At each end of a slotted air cylinder, a plastic sealing belt and a steel dust band must be held fast. One part should do both.

It goes into a tunnel 30 mm long, 14.6 mm wide and open at the outer end; the tube's end face closes the inner end. Heights are from the cylinder's base. The tunnel's roof is at 38.8. Its floor is at 33.6 beyond 4.7 mm from the middle, and arches up to 34.5 between. Its lower corners have a radius of 1.2. The belt lies on the arch: 8.9 mm wide, floor 1.1 mm thick, with two arms 2.4 mm apart, 4 mm over both, rising to 37.1. It ends 2 to 3 mm from the outer face. The band, 14 x 0.1 mm, comes in at 38.0 and ends about 20 mm from the outer face.

M3 set screws press down with about 170 N each: two on the middle line, 4.5 and 12.5 mm in, and two at ±5.5 mm, 25 mm in. Allow 50 N of pull on the belt. The part is fitted last, past belt and band. 4,000 a year.

The belt wants a grip inside its channel, and the band wants a firm seat under its edges. I make a channel-shaped block, 14.2 mm wide and 29.8 long, with a closed outer face. This much detail at small size suits moulding, and glass-filled PBT resists creep under the screws. The mould opens up and down. The dimple in the outer face, 0.4 mm deep, starts at the parting line and runs out through the block's top, so it draws with the upper half. Closed above, it would lock the block in, and the mould would need a slide there.

A rib 1.8 mm wide enters the 2.4 mm gap between the belt's arms. Seven teeth, 0.3 mm high and 2 mm apart, bite into the belt's floor. The legs stand on the tunnel's floor just as the teeth are fully in, so the screws can't crush the belt further.

Beyond 17.5 mm the roof ends and only the two legs run on. Their tops at 38.0 carry the band's edges under the outer screws. The tips ramp down by 1.6 mm, so that they slide under the band. The block's top is at 38.1, so it can go in lifted by 0.5 mm, with its teeth clear of the belt, until it stops on the tube.

The part in FreeCAD (millimetres):

```python
"""Belt clamp. A channel with a closed face. Set screws sink the teeth of its rib into the belt until its legs stand on the tunnel's floor.
The legs run on under the band's edges, with a ramp at their tips, and stop on the tube's end.
z is the height from the cylinder's base. y runs inward from the block's outer face, which lies 0.2 inside the tunnel's mouth."""

import math
import FreeCAD as App
import Part
from FreeCAD import Vector

BORE = 25
AXIS_Z = 22
HEAD_L = 30
HEAD_H = 40.5
TUNNEL_W, TUNNEL_Z = 14.6, (33.6, 38.8)
TUBE_H = 38
BELT_W = 8.9
BELT_H = 2.6
BELT_WEB = 1.1
BELT_GAP = 2.4
BELT_CLAMP_SINK, BELT_CLAMP_FACE, BELT_CLAMP_DIMPLE = 0.2, 1.4, (6.5, 3, 0.4)  # the dimple's height runs past the block's top
BELT_CLAMP_L, BELT_CLAMP_NOSE, BELT_CLAMP_TOP = HEAD_L - BELT_CLAMP_SINK, 17.5, 38.1
BELT_CLAMP_RAMP = (2.8, 1.6)
TOOTH_H, TOOTH_PITCH, TOOTH_COUNT = 0.3, 2, 7


def both_sides(half):
    """A whole outline from its right half."""
    return [*half, *[(-c[0], *c[1:]) for c in reversed(half) if c[0]]]


def outline(corners, plane):
    """A face on the plane through corners (u, v), or (u, v, radius) where they are rounded."""
    points = [Vector(c[0], c[1], 0) for c in corners]
    arcs, ends = [], []
    for i, corner in enumerate(corners):
        p = points[i]
        if len(corner) < 3:
            arcs.append(None)
            ends.append((p, p))
            continue
        radius = corner[2]
        a = (points[i - 1] - p).normalize()
        b = (points[(i + 1) % len(points)] - p).normalize()
        angle = a.getAngle(b) / 2
        setback = radius / math.tan(angle)
        start, end = p + a * setback, p + b * setback
        middle = p + (a + b).normalize() * (radius / math.sin(angle) - radius)
        arcs.append(Part.Arc(start, middle, end).toShape())
        ends.append((start, end))
    edges = []
    for i, arc in enumerate(arcs):
        if arc:
            edges.append(arc)
        edges.append(Part.LineSegment(ends[i][1], ends[(i + 1) % len(ends)][0]).toShape())
    return Part.Face(Part.Wire(edges)).transformed(plane.toMatrix())


def across(y=0):
    """The plane of a cross-section at y; its normal points to -y."""
    return App.Placement(Vector(0, y, 0), App.Rotation(Vector(1, 0, 0), 90))


def along(x=0):
    """The plane of a lengthwise section at x; its normal points to +x."""
    return App.Placement(Vector(x, 0, 0), App.Rotation(Vector(1, 1, 1), 120))


BORE_TOP = AXIS_Z + BORE / 2
BELT_CLAMP_PARTING, BELT_CLAMP_SLOT = 36, BELT_W + 0.5


def belt_clamp_dimple():
    """From the parting line out through the top, so that it draws with the mould's upper half."""
    width, height, depth = BELT_CLAMP_DIMPLE
    corners = [(width / 2, BELT_CLAMP_PARTING, 0.4), (width / 2, BELT_CLAMP_PARTING + height, 0.4)]
    return outline(both_sides(corners), across()).extrude(Vector(0, depth, 0))


half, foot, roof, web = TUNNEL_W / 2 - 0.2, TUNNEL_Z[0], BORE_TOP + BELT_H, BORE_TOP + BELT_WEB
inner, rib, (run, fall) = BELT_W / 2 + 0.2, BELT_GAP / 2 - 0.3, BELT_CLAMP_RAMP
outside = [(half - 0.9, foot), (half - 0.05, foot + 0.9), (half, BELT_CLAMP_PARTING), (half - 0.1, BELT_CLAMP_TOP, 0.4)]
channel = [(rib, web), (rib + 0.1, roof, 0.3), (inner, roof, 0.3), (inner + 0.1, foot), (inner + 0.1, foot - 1)]
tail = [(BELT_CLAMP_NOSE, TUBE_H), (BELT_CLAMP_L - run, TUBE_H), (BELT_CLAMP_L, TUBE_H - fall), (BELT_CLAMP_L, HEAD_H), (BELT_CLAMP_NOSE, HEAD_H)]

length = Vector(0, BELT_CLAMP_L, 0)
part = outline(both_sides(outside), across()).extrude(length)
part = part.cut(Part.makeCylinder(BORE / 2 + 0.1, BELT_CLAMP_L, Vector(0, 0, AXIS_Z), Vector(0, 1, 0)))
part = part.cut(outline(both_sides(channel), across(BELT_CLAMP_FACE)).extrude(length))
part = part.cut(Part.makeBox(BELT_CLAMP_SLOT, BELT_CLAMP_L, 4, Vector(-BELT_CLAMP_SLOT / 2, BELT_CLAMP_NOSE, BELT_CLAMP_PARTING - 1)))
part = part.cut(outline(tail, along(-TUNNEL_W)).extrude(Vector(2 * TUNNEL_W, 0, 0)))

teeth = []
for i in range(TOOTH_COUNT):
    y = BELT_CLAMP_NOSE - TOOTH_PITCH * (TOOTH_COUNT - i) + 0.5
    tooth = [(y - 0.2, web), (y - 0.15, web - TOOTH_H), (y + 0.15, web - TOOTH_H), (y + 0.7, web)]
    teeth.append(outline(tooth, along(-rib)).extrude(Vector(2 * rib, 0, 0)))
part = part.multiFuse(teeth).removeSplitter()

part = part.cut(belt_clamp_dimple())

result = part.removeSplitter()
Part.show(result)
```
